A glass receiver is sealed to a funnel by two backing rings that screws draw together. The lower ring pulls on the back of the receiver's glass flange. This part is one of three identical pieces that make up that ring.

Heights are from the ring's top face, radii from the neck's axis.
- **Glass:** 60 mm neck, 70 mm flange. The ring has to get behind the flange, which is already on the receiver.
- **Pad:** 1 mm silicone over neck and flange back. It is 62 mm across on the neck, then widens as a cone at 30° to the horizontal, reaching 70 mm at height 0. A 2 mm radius blends the two.
- **Screws:** three M5 at 120°, radius 44 mm, heads below. Each carries an 8 mm spring above the ring.
- **Load:** 400 N upward at each screw.
- **Servicing:** with the upper nuts off, ring and screws stay together on the receiver.
- **Conditions:** 5 to 80 °C, ethanol wiping.
- **Yearly need:** 1,500.

A whole ring with a 62 mm bore cannot pass a 70 mm flange, so the pieces close round the neck from the side. With three pieces, a joint falls at each screw, and the screw can lock it.

**Laps.** Each end is halved to 6 mm of the 12 mm height and overlaps its neighbour by about 12 mm, with the screw through both. This lock is needed because the cone tries to spread the ring: 1,200 × tan 30° / 2π = 110 N of tension, leaving friction aside. The two ends are arranged so that one mould makes all three pieces.

**Nut pocket.** A hexagon 2.5 mm deep at one end takes a thin M5 nut, flush with the top. It clamps the lap and turns the screw into a fixed stud, so the ring stays on when the upper nuts are removed.

**Seat.** The bore follows the pad's cone, so the pull is spread round the flange.

Compression-moulded phenolic is stiff and does not soften at 80 °C. The outside has 1° of draft, and lugs reach out to 54 mm round the screws.

CAD program (CadQuery, mm):

```python
"""Neck segment. Of the lower ring. A thin nut, sunk in each lap, locks the lap and makes a fixed stud of its screw.

The finished piece has z = 0 at mid-height, where the laps meet; the ring's top face is at z = 6."""

from math import cos, radians, sin, tan
import cadquery as cq

DRAFT = 1
NECK_R = 30
FLANGE_R = 35
ROOT_R = 3
RING_R, RING_H, LUG_R, LUG_W, LAP, NECK_BOLT_R = 45, 12, 54, 36, 6, 44
BACK_ANGLE = 30
LINER_T = 1
M5_CLEAR = 5.5


def to_axis(profile):
    return [(0, profile[0][1]), *profile, (0, profile[-1][1])]


def turned(profile):
    return cq.Workplane("XZ").polyline(to_axis(profile)).close().revolve()


def cored(d, height):
    """A bolt hole with draft, narrowest at z = 0."""
    return turned([(d / 2, 0), (d / 2 + height * tan(radians(DRAFT)), height)])


def about_z(angle):
    return cq.Location((0, 0, 0), (0, 0, 1), angle)


def flange_back(r, pad):
    """The cone under the glass flange, from r outward; z = 0 at the top of the ring, and pad is its distance from the ring's seat."""
    rise = pad / cos(radians(BACK_ANGLE))
    return [(r, rise - (FLANGE_R - r) * tan(radians(BACK_ANGLE))), (FLANGE_R, rise)]


LINER_R = NECK_R + LINER_T


def beyond(location):
    """All that lies behind the plane at a location."""
    return cq.Workplane(cq.Plane(location)).rect(4 * LUG_R, 4 * LUG_R).extrude(-2 * LUG_R)


def segment(bore):
    """A third of a backing ring, with a half lap at each screw."""
    half = (
        turned([(RING_R, 0), (RING_R - RING_H / 2 * tan(radians(DRAFT)), RING_H / 2)])
        .faces(">Z").edges().chamfer(2.5)
    )
    lug = (
        cq.Workplane("XY")
        .polyline([
            (0, -LUG_W / 2),
            (LUG_R - 2.5, -LUG_W / 2),
            (LUG_R, -LUG_W / 2 + 2.5),
            (LUG_R, LUG_W / 2 - 2.5),
            (LUG_R - 2.5, LUG_W / 2),
            (0, LUG_W / 2),
        ])
        .close()
        .extrude(RING_H / 2, taper=DRAFT)
        .faces(">Z").edges().chamfer(2.5)
    )
    for angle in (60, -60):
        half = half.union(lug.rotate((0, 0, 0), (0, 0, 1), angle))

    half = (
        half.cut(turned(bore))
        .cut(beyond(about_z(60) * cq.Location((0, LAP - 0.1, 0), (1, 0, 0), 90 + DRAFT)))
        .cut(beyond(about_z(-60) * cq.Location((0, LAP + 0.1, 0), (1, 0, 0), -90 - DRAFT)))
    )

    along = cq.Vector(cos(radians(60)), sin(radians(60)), 0)
    across = cq.Vector(-along.y, along.x, 0)
    tongue = half.faces(cq.selectors.DirectionMinMaxSelector(across, True))
    half = tongue.edges().sort(lambda e: e.Center().dot(along))[-2:].fillet(3)

    bolt = cored(M5_CLEAR, RING_H).translate((NECK_BOLT_R, 0, 0))
    half = half.cut(bolt.rotate((0, 0, 0), (0, 0, 1), 60))
    return half.union(half.rotate((0, 0, 0), (1, 0, 0), 180))


HEXAGON = {4: (7, 3.2, 2.8), 5: (8, 4.7, 3.5)}  # across flats, nut, bolt head
THIN_NUT_H = 2.5

root, rim = flange_back(LINER_R + 0.1, 0)
flange_profile = to_axis([(LINER_R, -RING_H / 2), root, rim])
flange_section = (
    cq.Sketch()
    .polygon([*flange_profile, flange_profile[0]])
    .vertices(cq.selectors.NearestToPointSelector((*root, 0)))
    .fillet(ROOT_R - LINER_T)
    .reset()
)
flange = (
    cq.Workplane("XZ")
    .placeSketch(flange_section)
    .revolve()
    .translate((0, 0, RING_H / 2))
)

nut_w = HEXAGON[5][0] + 0.2
nut = (
    cq.Workplane("XY", origin=(NECK_BOLT_R, 0, RING_H / 2 - THIN_NUT_H))
    .polygon(6, nut_w / cos(radians(30)))
    .workplane(offset=THIN_NUT_H)
    .polygon(6, (nut_w + 2 * THIN_NUT_H * tan(radians(DRAFT))) / cos(radians(30)))
    .loft()
    .rotate((0, 0, 0), (0, 0, 1), 60)
)

result = segment([(LINER_R, 0), (LINER_R + 0.1, RING_H / 2)]).cut(flange).cut(nut)
```
